A battery pack needs an upper shell half, 40,000 a year. Positions in mm from the pack's centre on the floor; front is -x.

- Pack: up to 208 wide; bay 73 high; rear limit x 156.
- Four blocks, 151 long and 94 deep, lie two by two, tops at z 67.5, up to 1 longer, deeper and higher, with 0.8 tape above. Terminal faces look to -y, at y 8.1 and -93.3; tabs stand 6.0 proud, booted 6.75, up to z 63.
- Tray's outside at z 42: y -102.2, x 153.2, leaning out 0.5° upward. Its +y wall ends at z 30, outside y 103.7.
- Tray's ears: windows 15.8 x 5.8, centred on x ±75, z 53.5. Its rear barbs: y 25 and 80, 14 long, z 30 to 34, out to x 154.8.
- Leads leave at the front below z 48.
- A lead clamp pushes forward with 75 N at x -153, y 7.5, z 52 to 62.
- Hydrogen must escape from between the rows.
- UL 94 V-0, 0 to 40 °C.

The cover is moulded in PC-ABS V0, with 1.2 mm walls and a 1.7 mm roof, so its top lies at z 70. It is 310 mm long and drafted by 0.5°.

The front lip ends at z 48 to let the leads out, and its inside takes the clamp's push; its bending is to be tested. The near and rear skirts reach down over the tray to z 3. The far skirt stops at z 30.9, above the tray's wall, which saves a second wall's width.

Two pockets in the near top edge stop the blocks at y -94.4, so their terminals stay off the skirt. Eight roof ribs, 6.8 mm wide from y 0.6 to 7.4, hold the rows apart. Ribs of 6.1 mm would clear a tab's 6.0, but the boots stand 6.75 proud, so a block pushed against such ribs would bear on them by 0.65 mm. Drafted, the ribs are still 6.77 mm wide where the blocks touch them. With two blocks 95 mm deep they take 196.8 mm, but a far skirt that mirrored the near one would leave only 196.6 mm between the pockets and its inside. So the far skirt stands 0.2 mm further out; its end, at y 103.96, still keeps within the 208 mm. The deepest blocks fit without play and the boots clear by only 0.02 mm, which is to be tried on the first shells. The ribs' bevels lead near blocks 94 mm deep to y -93.4, 0.1 mm nearer than the brief has them.

The tray's designer is asked for matching ribs, 6.8 mm wide from y 0.6 to 7.4, and for a +y wall 0.2 mm further out, at y 103.9. The tray's near wall also needs 0.5 mm more room inside for the lower boots: with the near blocks against the pockets these reach y -101.15, but the inside of a 1.2 mm wall lies at y -100.7 there.

Two barbs catch in the tray's ears by 1.2 mm. Slits in the pocket floors above them let the mould form them without a slide. One slide makes the rear windows, which leave 0.9 mm for the cover to rise on tall blocks.

Two slots, 36.5 x 6.5 mm, vent the gap between the rows.

The model, in CadQuery:

```python
"""Cover."""

from math import radians, sqrt, tan
import cadquery as cq

LENGTH, WIDTH, HEIGHT = 315, 208, 70
WALL, EDGE_R, INSIDE_R = 1.2, 0.8, 0.5
FLOOR, PLAY = 1.7, 0.25
DRAFT, SHUT_OFF = 0.5, 3
SLOPE = tan(radians(DRAFT))
WELL_D = 8
WELL_H = 0.7
COVER_GATE = (14, 33)
BLOCK_H = 94
BLOCK_TOL, BLOCK_PLAY = 1, 0.2
CHANNEL = 7.4
FAR_Y = 8.1
NEAR_Y = FAR_Y - CHANNEL - BLOCK_H
SLACK = BLOCK_TOL + BLOCK_PLAY / 2
STOP_Y = NEAR_Y - SLACK
RIB_X, RIB_T, RIB_H, RIB_LEAD = (7, 50, 100, 145), 1, 5, 2  # each side of the middle, on the roof
RIB_W = 6.8  # a booted tab stands 6.75 proud
COVER_L, BEVEL, LIP_Z, SKIRT_Z, SKIRT_R = 310, 9, 48, 3, 10
SKIRT_DRAFT = 2.5
DENT_X, DENT_L, DENT_H = (-75, 75), 36.5, 6
VENT_Y, VENT_W, VENT_R = 4, 6.5, 1.2
BARB_L, BARB_H, BARB_LAND, BARB_OUT, SNAP_PLAY = 14, 4, 0.6, 1.45, 0.9
CATCH_Z = 55.5
REAR_SNAP_Y = (25, 80)
TRAY_H = 42
LOW_H = 30
TRAY_X = COVER_L / 2 - WALL - PLAY - (TRAY_H - SKIRT_Z) * SLOPE
FAR_OUT = 0.2  # the far skirt stands further out than the near one, for the deepest blocks
FLUSH_Y = WIDTH / 2 + FAR_OUT - (LOW_H - SKIRT_Z) * SLOPE  # the far wall stands under the cover's, flush with it


def skirt_y(z):
    """The inside of the cover's near skirt at a height."""
    return WIDTH / 2 - WALL - (z - SKIRT_Z) * SLOPE


def snap_windows(plane, places, z, reach):
    """A window round each barb that stands on z, from a plane outward."""
    return (
        plane.pushPoints([(place, z + BARB_H / 2) for place in places])
        .rect(BARB_L + 2 * SNAP_PLAY, BARB_H + 2 * SNAP_PLAY)
        .extrude(reach)
    )


def rear_windows():
    return snap_windows(cq.Workplane("YZ", origin=(TRAY_X, 0, 0)), REAR_SNAP_Y, LOW_H, HEIGHT)


def ribs():
    # Ribs keep the middle channel open, so that no block bears on a booted tab; their bevels lead the blocks in
    near_y = STOP_Y + BLOCK_H + BLOCK_TOL  # the back of the deepest near block
    return (
        cq.Workplane("XY", origin=(0, 0, HEIGHT - FLOOR))
        .pushPoints([(side * x, near_y + RIB_W / 2) for x in RIB_X for side in (-1, 1)])
        .rect(RIB_T, RIB_W)
        .extrude(-RIB_H, taper=DRAFT)
        .edges("|X").edges("<Z")
        .chamfer(RIB_LEAD)
    )


def gate_well(gate, z, inward, wall=0):
    """A dish in a face at height z; with the wall, the swell behind it."""
    return (
        cq.Workplane("XY", origin=(*gate, z + inward * wall))
        .circle(WELL_D / 2 + wall)
        .extrude(inward * WELL_H, taper=45)
    )


def cover_form(wall=0, roof=0):
    """The cover as a solid; less its wall and roof, the room inside it."""
    plan = (
        cq.Sketch()
        .rect(COVER_L - 2 * wall, WIDTH + FAR_OUT - 2 * wall)
        .vertices("<Y")
        .chamfer(BEVEL - (2 - sqrt(2)) * wall)
    )
    form = (
        cq.Workplane("XY", origin=(0, FAR_OUT / 2, SKIRT_Z))
        .placeSketch(plan)
        .extrude(HEIGHT - SKIRT_Z - roof, taper=DRAFT)
    )
    # Dents hold the near blocks' tabs off the skirt
    dents = (
        cq.Workplane("XY", origin=(0, 0, HEIGHT))
        .pushPoints([(x, STOP_Y - WALL + wall - CHANNEL) for x in DENT_X])
        .rect(DENT_L + 2 * wall, 2 * CHANNEL)
        .extrude(-DENT_H - wall, taper=DRAFT)
    )
    return form.cut(dents).edges("not <Z").fillet(INSIDE_R if wall else EDGE_R)


def cover_mouth():
    """The room under the front lip and the skirts."""
    head_x = BEVEL - COVER_L / 2
    foot_x = head_x + (LIP_Z - SKIRT_Z) * tan(radians(SKIRT_DRAFT))
    mouth = (
        cq.Workplane("XZ", origin=(0, WIDTH, 0))
        .polyline([(-LENGTH, -HEIGHT), (LENGTH, -HEIGHT), (LENGTH, SKIRT_Z), (foot_x, SKIRT_Z), (head_x, LIP_Z), (-LENGTH, LIP_Z)])
        .close()
        .extrude(2 * WIDTH)
        .edges(cq.selectors.NearestToPointSelector((foot_x, 0, SKIRT_Z)))
        .fillet(SKIRT_R)
    )
    # The far skirt ends over the tray's wall
    end_y, end_z = FLUSH_Y - 2 * WALL, LOW_H + SNAP_PLAY
    far_end = (
        cq.Workplane("YZ", origin=(-LENGTH, 0, 0))
        .polyline([
            (end_y, end_z),
            (end_y + WIDTH, end_z),
            (end_y + WIDTH, end_z - HEIGHT),
            (end_y - HEIGHT * tan(radians(SHUT_OFF)), end_z - HEIGHT),
        ])
        .close()
        .extrude(2 * LENGTH)
    )
    return mouth.union(far_end)


def barb_slits():
    # Slits in the dents' floors free the barbs from the mould
    depth = HEIGHT - DENT_H - CATCH_Z
    spread = depth * tan(radians(SHUT_OFF))
    return (
        cq.Workplane("XY", origin=(0, 0, HEIGHT - DENT_H))
        .pushPoints([(x, BARB_OUT / 2 - skirt_y(CATCH_Z)) for x in DENT_X])
        .rect(BARB_L + 2 * spread, BARB_OUT + 2 * spread)
        .extrude(-depth, taper=SHUT_OFF)
    )


cover = (
    cover_form()
    .cut(cover_form(WALL, FLOOR))
    .cut(cover_mouth())
    .cut(rear_windows())
    .cut(barb_slits())
)

# Hydrogen vents over the middle channel
vent_plan = (
    cq.Sketch()
    .push([(x, VENT_Y) for x in DENT_X])
    .rect(DENT_L, VENT_W)
    .reset()
    .vertices()
    .fillet(VENT_R)
)
vents = cq.Workplane("XY", origin=(0, 0, HEIGHT)).placeSketch(vent_plan).extrude(-FLOOR, taper=SHUT_OFF)
vent_rims = cq.selectors.BoxSelector(
    (-COVER_L / 3, VENT_Y - VENT_W, HEIGHT - INSIDE_R),
    (COVER_L / 3, VENT_Y + VENT_W, HEIGHT + INSIDE_R),
)
cover = cover.cut(vents).edges(vent_rims).fillet(INSIDE_R)

# Barbs catch in the tray's ears
for x in DENT_X:
    barb = (
        cq.Workplane("YZ", origin=(x - BARB_L / 2, -skirt_y(CATCH_Z), CATCH_Z))
        .polyline([(-PLAY, 0), (-PLAY, -BARB_H), (BARB_OUT, -BARB_LAND), (BARB_OUT, 0)])
        .close()
        .extrude(BARB_L)
    )
    cover = cover.union(barb)

cover = (
    cover.union(ribs())
    .union(gate_well(COVER_GATE, HEIGHT, -1, FLOOR))
    .cut(gate_well(COVER_GATE, HEIGHT, -1))
)

result = cover
```
